Please design the round seat by which a 2,200 kN electric actuator hangs in its customer's cradle. The cradle grips a diameter of 571.5 mm.

Take the seat's rear face as datum. A bulkhead of the same diameter bolts against it with twenty M24 screws on a 520 mm circle, the first at 9 degrees and then every 18. The screws reach 44 mm past the joint. The cradle's front shoulder bears on the seat's front face, 500 mm ahead of the datum. Its rear shoulder bears on the bulkhead's rear face and takes the push, so that the push does not pull on the screws.

The actuator's tube, 399.6 mm outside, runs through the middle. Ring plates, cut later to suit your bore, will join it to the seat permanently.

In full pull the bulkhead presses the seat forward with 2,200 kN. If the rod runs onto its front stop, the same force pulls on the screws. It works outdoors. We need two a year.

The cradle fixes the outside and the length, so the bore is the main choice. I set it at 470.4 mm. The wall is then 50.5 mm thick, and the 520 mm bolt circle runs almost along its middle, with about 13 mm of steel on either side of each M24 thread.

Compression is low: 2,200 kN over about 73,700 mm² at the threaded end is 30 MPa. The screws matter more, at 110 kN each on the front stop. They engage 44 mm, or 1.8 diameters, so I tap 50 mm deep and drill further for the tap's lead.

S355 hollow bar suits a welded part of this shape. It is sawn to length, and its bore and both ends are ground, which makes the faces square for the cradle and bulkhead. The holes are tapped after the ring plates are welded in, so that welding cannot pull the pattern out of place.

CAD program (CadQuery, mm):

```python
"""Collar. Its front face is at z = 0; the brief's datum, the threaded rear face, is at z = 500."""

import math
import cadquery as cq

TAP = {24: (3, 21)}  # pitch, tap drill
POINT = math.tan(math.radians(31)) / 2  # length of a drill's point for each mm of its diameter
BOLT_CIRCLE = 520
BOLT_THREAD = 50
BARREL_ANGLES = [9 + 18 * i for i in range(20)]
COLLAR_D, COLLAR_BORE, COLLAR_LEN = 571.5, 470.4, 500


def hole_of(steps):
    """A hole that enters at z = 0 and runs down through the steps (diameter, depth)."""
    profile = [(0, 1), (steps[0][0] / 2, 1), *[(d / 2, -depth) for d, depth in steps], (0, -steps[-1][1])]
    return cq.Workplane("XZ").polyline(profile).close().revolve(360, (0, 0), (0, 1))


def tapped(d, depth):
    """A tapped hole with a chamfered mouth; a blind one is drilled three pitches deeper."""
    pitch, core = TAP[d]
    bottom = depth + 3 * pitch
    return hole_of([(d + 1, 0), (d, 0.5), (d, depth), (core, depth), (core, bottom), (0.01, bottom + core * POINT)])


bolt_hole = tapped(24, BOLT_THREAD).val()
bolt_holes = (
    cq.Workplane("XY", origin=(0, 0, COLLAR_LEN))
    .polarArray(BOLT_CIRCLE / 2, BARREL_ANGLES[0], 360, len(BARREL_ANGLES))
    .eachpoint(lambda loc: bolt_hole.moved(loc), True)
)

collar = (
    cq.Workplane("XY")
    .circle(COLLAR_D / 2)
    .circle(COLLAR_BORE / 2)
    .extrude(COLLAR_LEN)
    .cut(bolt_holes)
)

result = collar
```
